- Needed: something to soak up the noise of a 650 W vacuum fan inside a plastic tower. It goes on the inner face of both side walls.
- Datum: the fan's axis, at the underside of the fan's housing.
- The wall is flat from 32 mm ahead of the axis to 102 mm behind it, and from height 0 to 104, where a dust chamber begins.
- Between the wall and the round fan housing there are 18 mm.
- Exhaust vents in the same wall end 1 mm below the datum and must stay free.
- Warm, dry exhaust air passes; there is no load but the part's own weight.
- The fan has a 230 V motor with brushes and runs unattended. The tower and the fan housing are of flame-retardant plastic, grade V0.
- 120,000 a year, two per dock, fitted by hand from above.

An open, fibrous material damps fan noise best when it is thick, so I use felt of 10 mm. It leaves about 8 mm to the fan housing, and the exhaust air can still pass.

The pad is a plain rectangle of 70 × 80 mm with 4 mm corners. It sits beside the fan, from 8 to 88 mm above the datum, clear of the vents below and the dust chamber above. The same piece fits left and right, so there is one cutting die and nothing to mix up.

It is cut from sheet on a steel-rule die, which costs little and needs no draft or radii beyond the corners. Adhesive holds it to the wall. How many decibels it takes away has to be measured.

Felt alone is not enough of a specification: common felt can burn, and this one hangs beside a mains motor that runs unattended, under the dust bag. So the sheet is a flame-retardant felt, rated UL 94 V-0 at 10 mm, to match the V0 plastic of the tower and the fan housing. The shape can't show this, so the order for the sheet names the rating together with the thickness.

The model, in CadQuery:

```python
"""Acoustic pad, drawn lying flat: x runs along the wall toward the back, y up, z through the felt.

The brief's datum is at x = 154, y = 164.
"""

import cadquery as cq

FELT = 10  # flame-retardant, UL 94 V-0 at this thickness


def rect(x0, x1, y0, y1, r):
    return cq.Sketch().push([((x0 + x1) / 2, (y0 + y1) / 2)]).rect(x1 - x0, y1 - y0).reset().vertices().fillet(r)


def acoustic_pad_outline():
    return rect(124, 194, 172, 252, 4)


def make_acoustic_pad():
    return cq.Workplane("XY").placeSketch(acoustic_pad_outline()).extrude(FELT)


result = make_acoustic_pad()
```
